This is the fixed pole of a circuit breaker's short-circuit release. The coil pulls a plunger up against it, and a thin striker passes through it to knock a trip lever.

Measure in mm downward from the underside of the yoke's upper arm, on the coil's axis.

- The arm is steel, 1.2 thick, with a 4.0 hole. The part must stay fixed in it under the plunger's blows from below.
- A plastic tube with a 4.9 bore, straight for 4.9, has its rim at 0.8. The part closes it and must sit tight.
- The plunger, 4.5 across, rests with its top at 8.7 and must be stopped after 3.0.
- The striker is 1.5 across. Its head, 3.2 x 0.6, lies on the plunger.
- A return spring, 3.2 outside, stands on that head. It is 6.8 long at rest and must not be squeezed below 2.7.
- The trip lever comes down to 1.0 above the arm.

Annual quantity: 2,000,000.

One piece has to conduct flux, stop the plunger, guide the striker and house the spring. Low-carbon steel C10C is magnetically soft and heads cold, so the part is upset and pierced with hardly any waste, then zinc plated.

- **Stop:** the lower face lies 5.7 mm under the arm, which gives the plunger its 3 mm.
- **Fit in the tube:** the body is 4.94 mm for a 4.9 mm bore, so it presses in.
- **Flange:** 6.4 x 0.8 mm. It seats on the tube's rim and passes the plunger's blow to the arm.
- **Riveted end:** a 3.9 mm spigot passes through the hole and is spread to 4.8 mm above it. That head is 0.4 mm high, 0.6 mm clear of the lever.
- **Spring pocket:** 3.5 mm wide and 4.4 mm deep. At full stroke the striker's head takes 0.6 mm of it and leaves the spring 3.8 mm, so it never goes solid.
- **Guide hole:** 1.7 mm, with 0.1 mm a side round the striker.

CAD program (CadQuery, mm):

```python
"""Core. Knurled where it is pressed into the tube; the knurl isn't drawn.

Z runs up from the lower face, which stops the plunger. The underside of the yoke's upper arm is at Z = CORE_L.
"""

import cadquery as cq

PLAY = 0.05
YOKE_T = 1.2
TUBE_BORE = 4.9
CORE_L = 5.7
CORE_BORE = 3.5
CORE_DEPTH = 4.4
SPIGOT_D = 4
STRIKER_D = 1.5
FLANGE_D, FLANGE_T, STAKE = 6.4, 0.8, (4.8, 0.4)  # the core is staked in the yoke


def core_profile(staked):
    """Before it is staked, its spigot is longer by the head's metal."""
    r, guide, y = SPIGOT_D / 2 - PLAY, STRIKER_D / 2 + 0.1, CORE_L + YOKE_T
    end = [(r, y), (STAKE[0] / 2, y), (STAKE[0] / 2, y + STAKE[1])] if staked else [(r, y + STAKE[1] * (STAKE[0] ** 2 / 4 - guide**2) / (r * r - guide**2))]
    return [(CORE_BORE / 2, 0), (TUBE_BORE / 2 + 0.02, 0), (TUBE_BORE / 2 + 0.02, CORE_L - FLANGE_T), (FLANGE_D / 2, CORE_L - FLANGE_T), (FLANGE_D / 2, CORE_L),
            (r, CORE_L), *end, (guide, end[-1][1]), (guide, CORE_DEPTH), (CORE_BORE / 2, CORE_DEPTH)]


profile = core_profile(staked=True)

result = cq.Workplane("XZ").polyline(profile).close().revolve(360, (0, 0, 0), (0, 1, 0))
```
